Two 4 mm motor leads leave a robot's wrist through a hollow steel trunnion and lie coiled on its outer face. With the wrist bent by 42°, the coils lie between radii of 22 and 31, one winding through 732° and the other through 408°. The wrist swings 130° each way at 360°/s, so the leads slide and flex there all day and must not chafe.

The trunnion's bore is 20 across and 26.5 long, and opens at 45° to 42 at the outer face. Eight M3 screw heads, 5.5 across and 3 high, stand on that face on an 81 circle, and a cover, whose wall starts at a radius of 42, leaves 20 mm of height above it. What is needed is a lining for the bore and a floor for the coils, 300 a year, that stays put without screws.

The leads need a smooth, slippery surface from bore to coil with no edge on the way. Acetal slides well against cable jackets and turns cleanly from rod.

The sleeve is 20.1 outside, so it presses into the 20 mm bore and holds itself. Its own bore is 17, which leaves a wall of about 1.5 and ample room for two leads. It ends 1 mm inside the trunnion.

Outward, the bore opens at 45° to about 40 across, following the trunnion's flare, so the leads turn over a slope. Beyond lies a disc 82 across and 4.5 thick, the floor under the coils. Square edges are broken by 0.4.

The whole swing sets the floor's size. The longer coil, 732° at a mean radius of 26.5, holds 339 mm of lead. At the far end of the swing it has unwound by 172° to 560°, and its mean radius is 34.6. Its turns lie at least a lead's 4 mm apart, so the outer one reaches a radius of about 40. A disc of 72, which would fit inside the screw heads, ends 4 mm short of that, and the lead would run off it onto their steel. The disc of 82 ends about 1 mm short of the cover's wall, and no lead can drop into that gap.

The disc's underside is cut back by 3.2 outside a diameter of 74, which clears the heads by 0.2 in height and 0.75 at the side, and leaves a rim 1.3 thick. As the disc hides the heads, the liner is pressed in after the trunnion's screws, and is levered out by its rim before them. Of the 20 mm under the cover 15.5 are left, and the two leads, one above the other, take 8. The longer lead's run, drawn 5 above the trunnion's face, has to rise to 6.5 to lie on this floor; that is asked of the harness's designer.

The slope meets the bore and the floor in two ridges of 135°, and the leads slide over both. Left sharp, they would chafe the jackets, so each has a radius of 3, and the bore's inner mouth has a radius of 1.

The model, in CadQuery:

```python
"""Trunnion liner. z runs inward along the bore; the trunnion's outer face is at z = -6."""

import cadquery as cq

CHEEK_IN = 42
REDUCER_5_SEAT = 48
WRIST_SIDE = CHEEK_IN - 2.5
WRIST_BEARING = (25, 47, 12)  # 6005 2RS, sealed and greased for life

FLANGE_5_THICK, TRUNNION_BORE, TRUNNION_FLARE = 6, 20, 11
TRUNNION_SHOULDER = REDUCER_5_SEAT - WRIST_SIDE
TRUNNION_END = TRUNNION_SHOULDER + WRIST_BEARING[2]
LINER, LINER_BORE, LINER_FLOOR, LINER_TOP = TRUNNION_BORE + 0.1, 17, 82, -FLANGE_5_THICK - 4.5
LINER_SEAT, HEAD_ROOM = 74, 3.2  # outside this diameter the floor's underside is cut back, over the trunnion's screw heads
LINER_RIDGE, LINER_MOUTH = 3, 1  # radii that the leads slide over: at both ends of the slope, and at the bore's inner mouth
LINER_KNEE = TRUNNION_FLARE - FLANGE_5_THICK - 0.3
TRUNNION_LINER = [
    (LINER_FLOOR / 2, LINER_TOP), (LINER_FLOOR / 2, -FLANGE_5_THICK - HEAD_ROOM), (LINER_SEAT / 2, -FLANGE_5_THICK - HEAD_ROOM), (LINER_SEAT / 2, -FLANGE_5_THICK),
    (LINER / 2 + LINER_KNEE + FLANGE_5_THICK, -FLANGE_5_THICK), (LINER / 2, LINER_KNEE), (LINER / 2, TRUNNION_END - 1),
    (LINER_BORE / 2, TRUNNION_END - 1), (LINER_BORE / 2, LINER_KNEE - 3.5),
    (LINER_BORE / 2 + LINER_KNEE - 3.5 - LINER_TOP, LINER_TOP),
]


def rims(*corners):
    """Picks the round edges that run through these corners of the profile."""
    places = [TRUNNION_LINER[k] for k in corners]
    return lambda e: e.geomType() == "CIRCLE" and any(
        abs(e.radius() - r) < 1e-3 and abs(e.Center().z - level) < 1e-3 for r, level in places
    )


result = (
    cq.Workplane("XZ")
    .polyline(TRUNNION_LINER)
    .close()
    .revolve(360, (0, 0, 0), (0, 1, 0))
    # square outside edges
    .edges().filter(rims(0, 1, 3, 6)).chamfer(0.4)
    # edges that the leads slide over
    .edges().filter(rims(8, 9)).fillet(LINER_RIDGE)
    .edges().filter(rims(7)).fillet(LINER_MOUTH)
)
```
